- Lower half of a cover that protects a 5.8 GHz antenna on a racing quadcopter. It also carries the upper half.
- Datum: the seam between the halves, on the antenna's upright axis.
- Coax, 3.6 mm across, rises along the axis. A shoulder 6 mm across, 13.5 mm below the seam, supports this part.
- Wire loops reach 13.4 mm from the axis, down to 1.9 mm below the seam.
- Upper half: 36 mm outside and 33.6 mm inside at the seam. It must be centred and glued.
- A battery stands 19 mm from the axis.
- It must let radio waves through and bear sun, rain and tumbles.
- 3,000 a year.

Radio waves rule out metal, and sun rules out plain ABS, which yellows and turns brittle. I mould the cup in white ASA with a 1.2 mm wall.

At the seam it is 36 mm across, which leaves 1 mm to the battery. Below the loops nothing needs that width, so it steps in to less than 27 mm at the floor.

A lip 1.5 mm high stands above the seam. At 33.4 mm across it centres the upper half with 0.1 mm of play all round and gives the glue a second face. Its inside still clears the loops by 2 mm.

The floor rests on the coax's shoulder. A collar rises from it round the coax and makes the bore 5 mm long, because glue on a 1.2 mm floor alone would let the cup rock. The bore tapers from 4.0 to 3.8 mm, so the mould's pin draws out.

CAD program (build123d, mm):

```python
"""Antenna dome cup. Hangs from the seam: a lip centres the cap, and a collar is glued on the coax."""

import math
from build123d import *

CUP_Z = 84
SEAM_Z = 97.5
DOME_D = 36
DOME_WALL = 1.2
COAX_D = 3.6
LIP_H, LIP_T, LIP_PLAY, COLLAR_H = 1.5, 1.1, 0.1, 5
CUP_ROWS = ((17.9, -1.8, 2, 1, 0.4), (14.8, -4.8, -3, 1, 0.5), (13.4, CUP_Z - SEAM_Z, 4, 0.85, 1))
UP = (Align.CENTER, Align.CENTER, Align.MIN)


def dome_body(rows, wall):
    """Half of the dome from its seam to its flat end, or the room inside it."""
    way = math.copysign(1, rows[-1][1])
    corners = [(r - wall * out, z - way * wall * along) for r, z, _, out, along in rows]
    with BuildPart(mode=Mode.PRIVATE) as body:
        with BuildSketch(Plane.XZ) as profile:
            Polygon((0, 0), (DOME_D / 2 - wall, 0), *corners, (0, corners[-1][1]), align=None)
            for corner, (_, _, blend, _, _) in zip(corners, rows):
                fillet(profile.vertices().sort_by_distance(corner)[0], abs(blend - wall))
        revolve(axis=Axis.Z)
    return body.part


floor, lip, bore = CUP_Z - SEAM_Z, DOME_D / 2 - DOME_WALL - LIP_PLAY, COAX_D / 2 + LIP_PLAY
with BuildPart() as cup:
    add(dome_body(CUP_ROWS, 0))
    add(dome_body(CUP_ROWS, DOME_WALL), mode=Mode.SUBTRACT)
    with BuildSketch(Plane.XZ):
        Polygon((lip + 0.5, 0), (lip, 0), (lip - 0.2, LIP_H), (lip - LIP_T, LIP_H), (lip - LIP_T - 0.1, -2.6), (lip + 0.5, -1), align=None)
        Polygon((0, floor + DOME_WALL), (bore + LIP_T + 0.2, floor + DOME_WALL), (bore + LIP_T + 0.1, floor + COLLAR_H), (0, floor + COLLAR_H), align=None)
    revolve(axis=Axis.Z)
    fillet(cup.edges().filter_by(GeomType.CIRCLE).filter_by_position(Axis.Z, floor + DOME_WALL - 0.01, floor + DOME_WALL + 0.01).sort_by(SortBy.RADIUS)[0], DOME_WALL / 2)
    with Locations((0, 0, floor)):
        Cone(bore + 0.1, bore, COLLAR_H, align=UP, mode=Mode.SUBTRACT)

result = cup.part
```
